Inside a bass neck, an adjusting rod runs below a flat steel bar. Turning the rod pulls or pushes the bar's ends, and the neck bows. This part joins the rod to the bar at the head end; 6,000 a year.

Take distances from the rod's end and heights from its axis. The rod has an M5 × 0.8 left-hand thread over its first 40 mm and is plain 4.5 mm beyond. The bar, 6 mm wide and 4 mm thick, starts at 18 mm, with its underside 3.5 mm above the axis. The part's outer face is level with the bar's end.

All lies in a maple channel 7.4 mm wide, whose floor is 3.5 mm below the axis. A rosewood fingerboard, glued to the neck, closes it 7.6 mm above the axis, a glue line over the bar. The channel and the bar run on for over 500 mm.

At full torque the rod carries about 2.7 kN, 5.5 mm from the bar's middle. That is a couple of 15 N m, and the bar can't take it alone: it would see 940 MPa.

The couple has to go into the wood, so length matters most. Over a face 7 mm wide and 40 mm long, the peak pressure is 6 × 15,000 / (7 × 40²) = 8 MPa. A block only as long as its 14 mm thread would press with 66 MPa and crush the maple.

The section is 7 × 7 mm: it fills the height between floor and bar and leaves 0.4 mm of play across the channel. I use mild steel S235, because the bar is welded on and this grade welds without preheating.

The block is sawn from square bar and drilled through. The left-hand M5 thread is cut on the lathe, in soft jaws, over the outer 14 mm only. That is nearly three diameters, and the thread needn't be cut 40 mm deep. The other 26 mm are opened to 5.2 mm, so the rod's thread passes freely.

The part in CadQuery (millimetres):

```python
"""Left-hand block. Z runs along the rod's axis toward the rod's end; Z = 0 is the outer face, 18 mm from that end."""

import cadquery as cq

ROD_THREAD = 5
BLOCK_A = 7
BLOCK_L = 40
BLOCK_TAPPED = 14

block = (
    cq.Workplane("XY")
    .rect(BLOCK_A, BLOCK_A)
    .extrude(-BLOCK_L)
    .faces(">Z")
    .workplane()
    .hole(ROD_THREAD)
    .faces("<Z")
    .workplane()
    .hole(ROD_THREAD + 0.2, BLOCK_L - BLOCK_TAPPED)
)

result = block
```
